- Two of these grip a van's steering wheel from opposite sides; each spreads one pull over two rim hooks.
- Datum: the bar's middle. The hooks are fixed 94 mm to either side, each by an M8 screw passing down into the hook's flat top. They bear on the rim in a plane 34 mm below the bar's underside; the wheel's centre is 165 mm from the bar's middle.
- A slide 30 mm wide lies on top at the middle and holds the bar by an M8 screw from above. Before that screw is tight, the bar must be free to turn so that both hooks seat.
- The slide pulls toward the wheel's centre, square to the bar, with up to 800 N from a hand nut.
- Steering adds about 85 N at each hook, either way.
- 10 a year, in a van's cabin.

Each hook takes half of the 800 N at 94 mm from the middle, so the bar bends in its own plane with 37.6 Nm. A flat bar on its wide side suits that. At 30 mm wide and 7.94 mm thick, less the 8 mm hole in the middle, the stress from this alone is 32 MPa, or 39 MPa with steering's 85 N added in full.

The hooks bear on the rim 38 mm below the bar's mid-thickness, so they also twist the bar and bend it flatwise. With steering, the twist is 485 N x 38 mm = 18.4 Nm in each half, a shear of 35 MPa. The rim pushes each hook outward along its radius, so 400 N x 94/165 = 228 N of that push runs along the bar. With steering's 85 N it bends the bar flatwise with 11.9 Nm, 51 MPa beside the middle hole. All at one point, which is more than the bar sees, they make about 110 MPa, under half of the 240 MPa at which 6061-T6 yields.

It is laser-cut from plate with full round ends, which follow the hook screws and leave no corner near the driver's controls. The end holes are 9 mm, to clear the M8 screws on their way into the hooks. The middle hole is threaded, with six turns of M8, so the slide's screw is also the pivot and needs no nut beneath. Two 3.2 mm holes lie 80 mm from the middle.

The model, in build123d:

```python
"""Clamp bar."""

from functools import cache
from build123d import *

PLATE_8 = 7.94
CLEAR = {3: 3.4, 4: 4.5, 5: 5.5, 6: 6.6, 8: 9, 10: 11, 12: 13}
BAR_HALF = 94
BAR_W = 30
BAR_HOLES = 14
CUT = Mode.SUBTRACT
UP = (0, 0, 1)


def facing(point, way=UP, x=None):
    """A place whose z points along way."""
    return Location(Plane(point, x_dir=x, z_dir=way))


def rod(d, z0, z1, mode=Mode.ADD):
    with Locations((0, 0, (z0 + z1) / 2)):
        Cylinder(d / 2, abs(z1 - z0), mode=mode)


def holes(places, d, deep, way=UP):
    with Locations(*(facing(p, way) for p in places)):
        rod(d, 0, -deep, CUT)


@cache
def make_clamp_bar():
    with BuildPart() as bar:
        with BuildSketch():
            SlotCenterToCenter(2 * BAR_HALF, BAR_W)
        extrude(amount=PLATE_8)
        holes([(side * BAR_HALF, 0, PLATE_8) for side in (-1, 1)], CLEAR[8], PLATE_8)
        holes([(side * (BAR_HALF - BAR_HOLES), 0, PLATE_8) for side in (-1, 1)], 3.2, PLATE_8)
        holes([(0, 0, PLATE_8)], 8, PLATE_8)
    return bar.part


result = make_clamp_bar()
```
